This lever lets a timer's dial, or a hand slider, press a microswitch. Datum: the pivot, x right, y up; heights from the underside of the dial well's floor.

- Pivot pegs: 3.0 mm from above, down to -4.2; about 3.0 mm from below, from -15.3 up to -9.2.
- Dial axis at (-24.5, -1.0), turning clockwise. Its legs, 1.0 mm wide and 7.5 degrees apart, pass 40 degrees above the x axis with inner faces at radius 16.2, from 3.2 upward. Lifted legs end at 4.4. The floor, 1.5 mm thick, has a 5.6 x 5.8 mm opening there.
- A leg must press the plunger 2 mm, to x -4.0 at y 21, height -7.4, against 1 N. Neighbouring legs must keep it pressed.
- The switch body's top is at -2.2.
- Slider: pushes left at (0.1, 16), between -4.7 and -9.7.
- 200,000 a year.

The legs push the nose toward the dial's axis, about 15 mm from the pivot across that push, and the plunger is 21 mm away. So 1.4 mm at the nose gives the 2 mm.

The nose rises through the floor to 4.1: it meets pushed-in legs and passes 0.3 mm under lifted ones. Its tip has a 1.2 mm flat, since neighbouring legs leave gaps of 1.1 mm. An oncoming leg meets a flank 35 degrees off square, which wedges the nose aside. The trailing flank is only 12 degrees off square, so the nose drops off the last leg at once.

The arm is 2.4 mm wide and 9 mm deep. Under 1 N it bends at most 0.11 mm, a small part of the travel. A thin web over the switch carries the nose. Round pads meet plunger and slider.

The hub is 15 mm long and runs on both pegs, which keeps the lever from tilting. Acetal slides well on the polycarbonate pegs. The legs are acetal too, a pair that wears faster, but the nose bears on them with only 1.4 N and the dial turns once a day. The shape needs no slides in its mould.

CAD program (FreeCAD, mm):

```python
"""Follower lever. Drawn pressed: the nose on the legs, the pad on the plunger, the heel toward the slider.

Drawn in the timer's coordinates: the pivot is at (24.5, 29.5), the underside of the dial well's floor at z = -7.8.
"""

from math import cos, radians, sin, tan

import FreeCAD as App
import Part
from FreeCAD import Vector

RIB_DRAFT = 0.6
DIAL_Y = 28.5
POINTER = 40
DIAL = (0, DIAL_Y)
LEG_IN = 16.2
SWITCH_X, SWITCH_Y, SWITCH_TOP, SWITCH_SIZE = 3.8, 55.4, -10, (15.9, 27.9, 10.4)
PLUNGER_HEIGHT = 2.8
PLUNGER_TRAVEL = 2
PLUNGER = (SWITCH_X + SWITCH_SIZE[0] + PLUNGER_HEIGHT - PLUNGER_TRAVEL, SWITCH_Y - 4.9)
PIVOT, HEEL, HUB_UNDER, LEVER_UNDER, LEVER_TOP, ARM_X = (24.5, 29.5), (24.6, 45.5), -23, -17, -8, 22
NOSE_TOP, NOSE_FLAT, NOSE_DEPTH, NOSE_LAG, NOSE_RISE, NOSE_FALL, PEG_D, PEG_LENGTH = -3.7, 1.2, 2.7, 0.3, 35, 12, 3, 4


def polar(r, angle):
    return r * cos(radians(angle)), r * sin(radians(angle))


def drafted(plan, z0, z1, draft=RIB_DRAFT):
    """Extrudes a plan from z0 to z1, up or down, narrowing by the draft.

    The plan is a convex polygon, its corners counterclockwise.
    """
    inset = abs(z1 - z0) * tan(radians(draft))
    start = [Vector(x, y, z0) for x, y in plan]
    end = []
    for before, corner, after in zip(start[-1:] + start[:-1], start, start[1:] + start[:1]):
        a = (corner - before).normalize()
        b = (after - corner).normalize()
        end.append(corner + (b - a) * (inset / a.cross(b).z) + Vector(0, 0, z1 - z0))

    outlines = [start, end]
    for i in range(len(start)):
        j = (i + 1) % len(start)
        outlines.append([start[i], start[j], end[j], end[i]])
    faces = [Part.Face(Part.makePolygon(points + points[:1])) for points in outlines]
    return Part.makeSolid(Part.makeShell(faces))


def post(spots, d, z0, z1, draft=RIB_DRAFT):
    """Round bosses or cores, d across at z0."""
    height = abs(z1 - z0)
    end_radius = d / 2 - height * tan(radians(draft))
    direction = Vector(0, 0, 1 if z1 > z0 else -1)
    return [Part.makeCone(d / 2, end_radius, height, Vector(x, y, z0), direction) for x, y in spots]


def rib(spots, size, z0, z1, draft=RIB_DRAFT):
    """Rectangular ribs, of that size at z0."""
    dx, dy = size[0] / 2, size[1] / 2
    return [
        drafted([(x - dx, y - dy), (x + dx, y - dy), (x + dx, y + dy), (x - dx, y + dy)], z0, z1, draft)
        for x, y in spots
    ]


nose_x, nose_y = polar(LEG_IN - 1.8, POINTER)
nose_middle = (DIAL[0] + nose_x, DIAL[1] + nose_y)
tip, root = LEG_IN + 0.04, LEG_IN - NOSE_DEPTH
ahead, behind = NOSE_FLAT / 2 - NOSE_LAG, -NOSE_FLAT / 2 - NOSE_LAG
rise, fall = (edge + (tip - root) * tan(radians(angle)) for edge, angle in ((ahead, NOSE_RISE), (behind, -NOSE_FALL)))

web_under = SWITCH_TOP + 0.3
web_height = LEVER_TOP - web_under
corners = [Vector(x, y, web_under) for x, y in (PIVOT, (ARM_X, HEEL[1]), nose_middle)]
web = Part.Face(Part.makePolygon(corners + corners[:1])).extrude(Vector(0, 0, web_height))
nose_pad = Part.makeCylinder(5.8 / 2, web_height, Vector(*nose_middle, web_under))

# a leg meets the long ramp whatever the play, the flat bridges two legs, and the steep flank drops off the last one at once
nose = drafted(
    [(tip, ahead), (root, rise), (root - 0.5, rise), (root - 0.5, fall), (root, fall), (tip, behind)],
    LEVER_TOP,
    NOSE_TOP,
)
nose.Placement = App.Placement(Vector(*DIAL, 0), App.Rotation(Vector(0, 0, 1), POINTER))

lever = web.multiFuse(
    [nose_pad, nose]
    + post([PIVOT], 5.8, LEVER_TOP, HUB_UNDER)
    + rib([(ARM_X, (PIVOT[1] + PLUNGER[1]) / 2)], (2.4, PLUNGER[1] - PIVOT[1]), LEVER_TOP, LEVER_UNDER)
    + post([(PLUNGER[0] + 1.35, PLUNGER[1]), (HEEL[0] - 1.35, HEEL[1])], 2.8, LEVER_TOP, LEVER_UNDER)
)
for core in post([PIVOT], PEG_D + 0.18, HUB_UNDER, LEVER_TOP - PEG_LENGTH):
    lever = lever.cut(core)
lever = lever.cut(Part.makeCylinder((PEG_D + 0.12) / 2, PEG_LENGTH, Vector(*PIVOT, LEVER_TOP - PEG_LENGTH)))

result = lever.removeSplitter()
Part.show(result)
```
